One gear motor raises the deck of a lifting vehicle. It lies level above an 8 mm steel plate and needs a support that holds it in line with a shaft coupling.

Datum: the plate's top, and the gear's mounting face.
- Shaft axis 42 mm above the plate.
- The gear centres on a 60 mm spigot, 3 mm long, and has four M6 threads on a 70 mm circle, at 45° to the vertical.
- The plate has two 9 mm holes, 104 mm apart, 7.5 mm in front of the mounting face. Screws come from below.
- The coupling, 44 mm in diameter, begins 19 mm in front of the face.
- The plate's land is 150 mm wide here, and 135 mm is free above it.
- Gear and motor weigh 5.6 kg, centred 120 mm behind the face. Peak output torque is 14 N m.
- Indoors, 200 a year.

The coupling leaves 19 mm, so the mount is a single upright plate 15 mm thick, 130 wide and 88 high, standing on its own edge. That leaves 4 mm to the coupling.

It is milled from 6061 plate in three set-ups. The bore and the foot decide the shaft's alignment, and milling holds both without welding distortion. At 200 a year a casting would still need the same cuts. Bare aluminium needs no coating indoors.

The bore is 60 H7 with a 0.5 mm lead-in, ringed by four 6.6 mm holes. Two M8 threads, 19 mm deep, enter the foot at half its thickness.

The overhanging motor tilts the mount about its rear edge: 5.6 × 9.81 × 0.12 = 6.6 N m over 7.5 mm is 0.88 kN, or 0.44 kN per screw. Peak torque adds 14 / 0.104 = 135 N. An M8 screw clamps with many times that.

CAD program (CadQuery, mm):

```python
"""Motor mount. The origin is the shaft's axis on the gear's mounting face; y points up from the plate's top at y = -42, and z toward the coupling."""

import cadquery as cq

PILOT_D = 60
PILOT_PCD = 70
BEVEL = 84
MOUNT_W, MOUNT_H, MOUNT_T, MOUNT_R, MOUNT_PITCH, MOUNT_THREAD = 130, 88, 15, 6, 104, 19
LEAD_IN = 0.5
CLEAR = {3: 3.4, 4: 4.5, 5: 5.5, 6: 6.6, 8: 9, 10: 11, 12: 13.5}
PITCH = {3: 0.5, 4: 0.7, 5: 0.8, 6: 1, 8: 1.25, 10: 1.5, 12: 1.75}


def drill_depth(m, depth):
    return depth + 3 * PITCH[m]


def tapped(m, depth):
    """A blind thread, going up along y from the origin."""
    core, deep = m - PITCH[m], drill_depth(m, depth)
    return (
        cq.Workplane("XY")
        .polyline([
            (0, 0),
            (m / 2, 0),
            (m / 2, depth),
            (core / 2, depth),
            (core / 2, deep),
            (0, deep + 0.3 * core),
        ])
        .close()
        .revolve(360, (0, 0, 0), (0, 1, 0))
    )


MOUNT_BOLTS = [(s * MOUNT_PITCH / 2, -BEVEL / 2, MOUNT_T / 2) for s in (-1, 1)]

mount = (
    cq.Workplane("XY")
    .box(MOUNT_W, MOUNT_H, MOUNT_T, centered=(True, False, False))
    .translate((0, -BEVEL / 2, 0))
    .edges("|Z and >Y")
    .fillet(MOUNT_R)
    .faces(">Z")
    .workplane(origin=(0, 0, 0))
    .hole(PILOT_D)  # H7
    .edges("%CIRCLE")
    .edges(cq.selectors.RadiusNthSelector(-1))
    .chamfer(LEAD_IN)
    .faces(">Z")
    .workplane(origin=(0, 0, 0))
    .polarArray(PILOT_PCD / 2, 45, 360, 4)
    .hole(CLEAR[6])
)
for bolt in MOUNT_BOLTS:
    mount = mount.cut(tapped(8, MOUNT_THREAD).translate(bolt))

result = mount
```
